Users switch a small drone on and off with a fingertip. This part passes the press to a tactile switch, and a lamp beside the switch must shine through it.

Requirements, measured up from the top of the switch's stem, on its axis:

- The stem is 2 mm across and travels 0.3 mm. The switch's body lies 0.5 mm below its top.
- The cover overhead has a round hole of 9.8 mm. Its underside is at 3.5 mm and its outside at 4.7 mm.
- The part must not fall out through the hole, and the cover must never hold the switch down.
- An antenna's edge stands 6 mm from the axis and is 2.3 mm high.
- It is fitted from below before the cover goes on.
- 20,000 a year.

The lamp calls for a translucent plastic, and the shape for moulding, so the button is injection moulded in PC.

Its cap is 9.5 mm across, with 0.15 mm of play all round in the hole, and stands 0.2 mm proud of the cover so that a finger finds it. A flange 11 mm across overlaps the hole by 0.6 mm a side and keeps the button in. It also passes the antenna with 0.5 mm to spare. The flange's top lies 0.25 mm under the cover when the button rests on the switch. Without that float, a slightly low cover would keep the switch pressed.

The underside is hollowed to 7.3 mm, which leaves a face 1.45 mm thick for the light. A central stem, 1.8 mm at its tip, meets the switch.

The part in build123d (millimetres):

```python
"""Power button. Z points up, and the top of the switch's stem, at rest, is at Z = 43.3."""

import math
from build123d import *

DRAFT = 1
TOP_Z = 48
NOSE_ROOM = [(43, 17.6, -123.6, -76.9, 9, 7), (44.4, 17.1, -122.3, -77.1, 9, 7), (45.6, 16, -118.8, -77.8, 8.5, 6.5), (46.5, 14.4, -112, -78.9, 8.5, 6), (46.8, 12.3, -104, -80.8, 8, 5)]
BUTTON_D = 9.5
BUTTON_FLOAT = 0.25
THIN_BOARD = 0.8
NOSE_BOARD_Z = 40.8
SWITCH = (4, 1.2, 1.7)


def rise(angle):
    return math.tan(math.radians(angle))


def peg(at, root, tip, d, draft=DRAFT):
    """A boss, or the core pin of a hole, along Z: d across at its tip, and wider toward its root by the draft."""
    high = abs(tip - root)
    on = Plane((*at, root), z_dir=(0, 0, tip - root))
    return Solid.make_cone(d / 2 + high * rise(draft), d / 2, high, on) if draft else Solid.make_cylinder(d / 2, high, on)


SWITCH_Z = NOSE_BOARD_Z + THIN_BOARD

under = NOSE_ROOM[-1][0] - BUTTON_FLOAT  # the float keeps the cover from holding the switch down
with BuildPart() as button:
    add(peg((0, 0), under - 0.5, TOP_Z + 0.2, BUTTON_D, 0))
    fillet(button.edges().group_by(Axis.Z)[-1], 0.3)
    add(peg((0, 0), under - 1, under, BUTTON_D + 1.5, 0))
    add(peg((0, 0), under - 1.1, under + 0.2, BUTTON_D - 2.2, 0), mode=Mode.SUBTRACT)
    add(peg((0, 0), under + 0.3, SWITCH_Z + SWITCH[2], 1.8))  # stem

result = button.part
```
